Design the ring that seals a GL25 solvent bottle's glass lip and also keeps the cap's tube insert from lifting out of its screw collar.

Take the step under the insert's 18.7 mm neck as datum.
- **Insert stem:** 18.1 mm across, 3.0 mm long below the step. It has a barb 18.5 mm across from 0.9 to 1.1 mm down, tapering back to the stem at 1.8 mm. The ring goes on from below and must hold against 30 N.
- **Collar:** its shoulder presses from above. The opening is 19 mm, level with the step when closed, and the underside falls outward at 20°. The ring must pass thread crests 22.8 mm across.
- **Glass lip:** sealing circle 20 mm, bore up to 19 mm.

Clamp force is normally 250 N, at worst 540 N. No leak is allowed at 7 kPa. Solvents include acetonitrile; autoclaving is at 121 °C. We make 5,000 caps a year, with one ring in each.

The ring must resist solvents and be stiff enough to act as a flange, which rules out a soft washer. It is solid PTFE, turned from tube.

At 22.2 mm across it passes the thread crests with 0.3 mm a side and overlaps the shoulder by 1.6 mm. The back matches the shoulder's 20° slope, which also squeezes the ring inward onto the stem.

A flat face would press on the glass with only 1.9 MPa. A ridge on the 20 mm circle, with a 0.5 mm land, raises this to 8 MPa at 250 N, so the PTFE beds in. At 540 N it flattens by about 0.16 mm of its 0.7 mm height. It is cut last, so that no jaw marks it.

The 18 mm bore is 0.1 mm tight on the stem. It stretches by 2.8% over the barb, then closes behind it. The groove leaves 0.1 mm round the barb, so the barb takes no clamp load.

The part in build123d (millimetres):

```python
"""Gasket. z = 0 is the underside of the insert's head, 3 mm above the step under its neck."""

from math import radians, tan
from build123d import *

SHOULDER_T = 2.5
OPENING_D = 19
SEAT_SLOPE = 20  # the shoulder's underside presses the gasket down on the bottle and in on the stem
END_PLAY = 0.5
STEM_H = 3
BARB_D, BARB_DOWN, BARB_LAND, BARB_LEAD_H = 18.5, 0.9, 0.2, 0.7  # keeps the gasket on, and takes no clamp load
STEP_Z = -SHOULDER_T - END_PLAY
BARB_Z = STEP_Z - BARB_DOWN
FOOT_Z = STEP_Z - STEM_H
GASKET_D, GASKET_BORE = 22.2, 18  # passes the thread's crests, and is tight on the stem
RIDGE_D, RIDGE_LAND, RIDGE_H = 20, 0.5, 0.7  # beds into the lip of a GL25 neck, with 8 MPa at 250 N
BARB_PLAY = 0.1  # round the barb
RIDGE_Z = FOOT_Z - RIDGE_H
SEAT_DROP = (GASKET_D - OPENING_D) / 2 * tan(radians(SEAT_SLOPE))

with BuildPart() as gasket:
    # Ridge, outside, conical back, and the bore with a groove for the barb
    with BuildSketch(Plane.XZ):
        Polygon((GASKET_BORE / 2, FOOT_Z), ((RIDGE_D - RIDGE_LAND) / 2, RIDGE_Z), ((RIDGE_D + RIDGE_LAND) / 2, RIDGE_Z),
                (GASKET_D / 2, FOOT_Z), (GASKET_D / 2, STEP_Z - SEAT_DROP), (OPENING_D / 2, STEP_Z), (GASKET_BORE / 2, STEP_Z),
                (GASKET_BORE / 2, BARB_Z + BARB_PLAY), (BARB_D / 2 + BARB_PLAY, BARB_Z + BARB_PLAY),
                (BARB_D / 2 + BARB_PLAY, BARB_Z - BARB_LAND - BARB_PLAY),
                (GASKET_BORE / 2, BARB_Z - BARB_LAND - BARB_LEAD_H - BARB_PLAY), align=None)
    revolve(axis=Axis.Z)

result = gasket.part
```
